For a capstan's fast speed we need a gear ring that becomes part of a sliding hub. Its seat on the hub is 31.96 mm in diameter and 7.5 mm long, against a 35 mm shoulder. A 71 mm gear stands 5.5 mm in front of it, and a shift fork bears on the front face between them. The ring meshes with a 23-tooth pinion, module 1.5, unshifted, 7.5 mm wide and 45 mm away, and turns once for 1.61 turns of the pinion. It slides into mesh rear face first, at standstill. At motor stall it passes 74 N m to the hub. It runs in grease, and 2,000 are made a year.

The 1.61:1 ratio at 45 mm gives 37 teeth, unshifted. The ring is separate from the hub because the larger gear stands only 5.5 mm away, too close for a hob to run out. It is hobbed alone, pushed onto its seat and welded there.

The 32 mm bore has 0.6 mm chamfers at both mouths. The rear one gives the weld its groove; the front one is covered by the 35 mm shoulder and only clears its corner. Almost 10 mm of metal remains between bore and tooth root, so the weld stays away from the teeth.

The rear tooth ends enter first. They are chamfered by 1.5 mm and ground to a roof, so a tooth that meets another slides off into the gap. The front face stays flat for the fork, with only a 0.3 mm chamfer. The steel is 16MnCr5, case hardened after welding.

The part in CadQuery (millimetres):

```python
"""Fast wheel. Its front face, against the hub's shoulder, is at z = 67, and z points to the rear."""

from math import acos, atan2, cos, degrees, radians, sin, tan
import cadquery as cq


def polar(r, angle):
    return r * cos(radians(angle)), r * sin(radians(angle))


def heading(a, b):
    return degrees(atan2(b[1] - a[1], b[0] - a[0]))


FAST_WHEEL = (1.5, 37, 0)
BACKLASH = 0.08  # off each gear's teeth
ROOF, ROOF_W = 40, 2  # slope and width of the two facets that point a tooth which slides into mesh
OUT = (0, 0)
SLOW_Z = 48
SLOW_FACE = 13.5
FAST_FACE = 7.5
GROOVE = 5.5
CLUSTER_END = SLOW_Z + SLOW_FACE + GROOVE + FAST_FACE
BLADE_Z = SLOW_Z + SLOW_FACE


def tip_d(gear):
    return gear[0] * (gear[1] + 2 + 2 * gear[2])


def addendum(gear):
    return gear[0] * (1 + gear[2])


def root_r(gear):
    return tip_d(gear) / 2 - 2.25 * gear[0]


def around(tool, count, first=0):
    """Copies of a tool in a full circle about z, the first turned by that part of a pitch."""
    return cq.Compound.makeCompound(
        [tool.rotate((0, 0, 0), (0, 0, 1), (k + first) * 360 / count).val() for k in range(count)]
    )


def tooth_points(gear, face):
    """What is ground off the teeth's ends at z = face, so that each ends in a roof and finds its gap."""
    rise = ROOF_W * tan(radians(ROOF))
    facets = (
        cq.Workplane(cq.Plane(origin=(root_r(gear) + 0.1, 0, face), xDir=(0, 1, 0), normal=(1, 0, 0)))
        .polyline([(-ROOF_W, -rise), (0, 0), (ROOF_W, -rise), (ROOF_W, 1), (-ROOF_W, 1)])
        .close()
        .extrude(2.25 * gear[0])
    )
    return around(facets, gear[1])


def tooth_gaps(gear, start, end):
    """What the hob cuts from a blank: 20 degree involute gaps, with a tooth on +x."""
    m, teeth, shift = gear
    base, root, tip = m * teeth / 2 * cos(radians(20)), root_r(gear), tip_d(gear) / 2 + 0.1
    involute = lambda a: degrees(tan(a) - a)
    half = 90 / teeth - degrees((2 * shift * m * tan(radians(20)) - BACKLASH) / (m * teeth)) - involute(radians(20))
    low = max(base, root + 0.4 * m)
    flank = [polar(r, half + involute(acos(base / r))) for r in (low, (low + tip) / 2, tip)]
    foot = polar(root, heading(OUT, flank[0]) - degrees(0.3 * m / root))
    gap = (
        cq.Workplane("XY", origin=(0, 0, start))
        .moveTo(tip + 1, 0)
        .lineTo(*flank[2])
        .threePointArc(flank[1], flank[0])
        .tangentArcPoint(foot, relative=False)
        .lineTo(foot[0], 0)
        .mirrorX()
        .extrude(end - start)
    )
    return around(gap, teeth, 0.5)


CLUSTER_SEAT = 32
START = BLADE_Z + GROOVE
TIP_R = tip_d(FAST_WHEEL) / 2
BORE_R = CLUSTER_SEAT / 2
FRONT, BACK, LEAD = 0.3, addendum(FAST_WHEEL), 0.6  # chamfers of the rim's two ends and of the bore's mouths

wheel = (
    cq.Workplane("XZ")
    .polyline([
        (BORE_R + LEAD, START),
        (TIP_R - FRONT, START),
        (TIP_R, START + FRONT),
        (TIP_R, CLUSTER_END - BACK),
        (TIP_R - BACK, CLUSTER_END),
        (BORE_R + LEAD, CLUSTER_END),
        (BORE_R, CLUSTER_END - LEAD),
        (BORE_R, START + LEAD),
    ])
    .close()
    .revolve(360, (0, 0, 0), (0, 1, 0))
    .cut(tooth_gaps(FAST_WHEEL, START, CLUSTER_END))
    .cut(tooth_points(FAST_WHEEL, CLUSTER_END))
)

result = wheel
```
